- Function: magnetic core of a 480 VA mains transformer, 115 V, 60 Hz, with 153 primary turns. Flux density at most 1.4 T at 115 V.
- Coil: surrounds the centre leg. On each side of that leg it fills a section 15.5 mm thick and 47.4 mm long; it is wound before the core goes in.
- Rear wall: clamps the core with four M3.5 screws, 79.4 mm apart across and 63.5 mm up, centred on the core. They must not touch the sheets inside their holes.
- Room: 82 mm between floor and cover.
- Mass: at most 3.5 kg.
- Surroundings: coil at up to about 125 °C, no fan.
- Quantity: 2,000 a year.

With the turns given, flux sets the iron: 115 / (4.44 × 60 × 153 × 1.4) asks for at least 2,015 mm² in the centre leg. A standard EI-125 sheet has a 31.75 mm tongue, and a 70 mm stack of it measures 2,222 mm². About 95% of that is iron, the rest coating and gaps between the sheets, which leaves 2,111 mm² and 1.34 T. A 60 mm stack would run at 1.56 T.

The sheet is 95.25 × 79.4 mm, so it stands under the cover. Its windows are 15.9 × 47.6 mm, just over the coil's section. This outline is scrapless: the I pieces come out of the E's windows, and the tools exist, so 2,000 a year needs none of ours.

I use 0.35 mm grain-oriented steel, laced into the finished coil from alternate ends. The 5.6 mm holes leave about 1 mm round each M3.5 screw. The stack weighs 3.0 kg.

CAD program (FreeCAD, mm):

```python
"""Core."""

import FreeCAD as App
import Part
from FreeCAD import Vector

TONGUE, STACK, CORE_HOLE = 31.75, 70, 5.6
LEG = TONGUE / 2
CORE_W, CORE_H, WINDOW_H = 6 * LEG, 5 * LEG, 3 * LEG
BOLTS = [(sx * 2.5 * LEG, sz * 2 * LEG) for sx in (-1, 1) for sz in (-1, 1)]

# E and I sheets are laced into the coil from alternate ends; their joints aren't drawn
core = Part.makeBox(CORE_W, STACK, CORE_H, Vector(-CORE_W / 2, -STACK / 2, -CORE_H / 2))
windows = [
    Part.makeBox(LEG, STACK, WINDOW_H, Vector(x - LEG / 2, -STACK / 2, -WINDOW_H / 2))
    for x in (-(TONGUE + LEG) / 2, (TONGUE + LEG) / 2)
]
holes = [
    Part.makeCylinder(CORE_HOLE / 2, STACK, Vector(x, -STACK / 2, z), Vector(0, 1, 0))
    for x, z in BOLTS
]
core = core.cut(windows + holes)

result = core
Part.show(result)
```
